In the tilt and pan joints of a robot's camera head, this part holds a worm beside its wheel, 21 mm from the wheel's axis (x = y = 0) and 13 mm above a flat aluminium mounting face (z = 0); 60 a year, greased and enclosed. The worm lies along x, is 14 mm across its thread and goes in from the -x end; its bearings are 8 × 16 × 4 mm, outward from x = -16, and 5 × 13 × 4 mm, outward from x = 12, and at x = -21 a 26 mm square motor plate with M2.5 screws on a 20.5 mm square closes the end over a 1 mm shim. The wheel is 32.5 mm across from z = 9 to 17 and its hub, below that, 22 mm, an encoder reader sits at z = 26 on M2 screws at x = -18.5 and 14.75, y = 15, the worm thrusts either way with up to 600 N, and in the tilt joint the room ends 35 mm from the wheel's axis where x is positive, and at y = 35 elsewhere.

The worm must stay parallel and at its distance, so both bearing seats belong in one piece. I mill a 5 mm base with two uprights from 6061-T6.

The near seat is the larger, so both are bored from that end in one set-up, and the worm passes through it. The far seat ends in a 1.5 mm floor that stops its bearing.

Two 3 mm dowels fix the centre distance and take the thrust, 300 N each, or 20 MPa on 5 mm of base. Their holes are reamed and held within 0.015 mm of position. Three M3 screws only hold the carrier down.

The near upright is 26 mm wide to carry the motor plate. At the far end, that width would put a corner 38 mm from the wheel's axis, outside the 35 mm room. The far upright is therefore 17 mm wide and the base is cut off at a slant, which brings it within 34.4 mm. The narrower upright also clears the wheel's rim by 1.1 mm; at 26 mm it would run into it. A 12 mm radius in the base clears the wheel's hub by 1 mm.

CAD program (OpenSCAD, mm):

```openscad
// Small carrier.

$fn = 96;
eps = 0.01;

LEAD_IN = 0.5;      // chamfer on seats, spigots and shaft ends
DRILL_POINT = 0.3;  // height of a 118 degree point over the drill's diameter
LIGHT_PRESS = 0.01;

// diameter of the bore, outside diameter, width
BEARING_718_8 = [8, 16, 4];
BEARING_719_5 = [5, 13, 4];

// The wheel turns about z, above the plate z = 0. The worm lies along x, at y = centres; its motor is toward -x.
wheel_module = 1;
wheel_teeth = 30;
worm_d = 12;
block = 13;     // half the carrier's section, and the worm's height
near = 16;      // inner faces of the two uprights
far = 12;
far_t = 5.5;
far_half = 8.5;
knee = 4;
base = 5;
hub_r = 12;     // room for the wheel's hub
near_bearing = BEARING_718_8;
far_bearing = BEARING_719_5;
shim_t = 1;     // between the near bearing and the motor's plate
plate_screw = 2.5;
plate_pitch = 0.45;
plate_spread = 10.25;
foot_screw = 3;
feet = [[-11, 30], [1, 30], [-2, 20]];
dowel_d = 3;
dowel_sink = dowel_d + 0.6;
dowels = [[-12, 16], [8, 18]];
reader_screw = 2;
reader_pitch = 0.4;
reader_y = 15;

centres = wheel_module * wheel_teeth / 2 + worm_d / 2;
flange = -near - near_bearing[2] - shim_t;
low = centres - block;
high = centres + block;
end = far + far_t;

// Blind tapped hole that starts at the origin and runs along +z.
module tapped(m, pitch, depth) {
    drill = m - pitch;
    drill_depth = depth + 3 * pitch;
    rotate_extrude()
        polygon([
            [0, -eps], [m / 2, -eps], [m / 2, depth],
            [drill / 2, depth], [drill / 2, drill_depth],
            [0, drill_depth + DRILL_POINT * drill]
        ]);
}

// Through hole along +z with a 90 degree mouth of diameter sink.
module sunk_hole(d, depth, sink) {
    c = (sink - d) / 2;
    rotate_extrude()
        polygon([
            [0, -eps], [sink / 2 + eps, -eps], [d / 2, c],
            [d / 2, depth + eps], [0, depth + eps]
        ]);
}

module body() {
    linear_extrude(base)
        difference() {
            polygon([
                [flange, low], [end, low],
                [end, centres + far_half], [far, centres + far_half],
                [knee, high], [flange, high]
            ]);
            circle(hub_r);
        }
    translate([flange, low, 0])
        cube([-near - flange, 2 * block, 2 * block]);
    translate([far, centres - far_half, 0])
        cube([far_t, 2 * far_half, 2 * block]);
}

module bearing_seats() {
    near_d = near_bearing[1] - LIGHT_PRESS;
    far_d = far_bearing[1] - LIGHT_PRESS;
    translate([0, centres, block])
        rotate([0, 90, 0]) {
            translate([0, 0, flange])
                sunk_hole(near_d, -near - flange, near_d + 2 * LEAD_IN);
            translate([0, 0, far - eps])
                cylinder(d = far_d, h = far_bearing[2] + eps);
            translate([0, 0, far])
                cylinder(d = (far_bearing[0] + far_bearing[1]) / 2, h = far_t + eps);
        }
}

module carrier_holes() {
    bearing_seats();

    for (y = [-1, 1], z = [-1, 1])
        translate([flange, centres + y * plate_spread, block + z * plate_spread])
            rotate([0, 90, 0])
                tapped(plate_screw, plate_pitch, 2 * plate_screw + 1);

    for (p = feet)
        translate([p[0], p[1], -eps])
            cylinder(d = foot_screw, h = base + 2 * eps);

    for (p = dowels)
        translate([p[0], p[1], 0])
            sunk_hole(dowel_d, base, dowel_sink);

    for (x = [(flange - near) / 2, far + far_t / 2])
        translate([x, reader_y, 2 * block])
            rotate([180, 0, 0])
                tapped(reader_screw, reader_pitch, 2 * reader_screw);
}

difference() {
    body();
    carrier_holes();
}
```
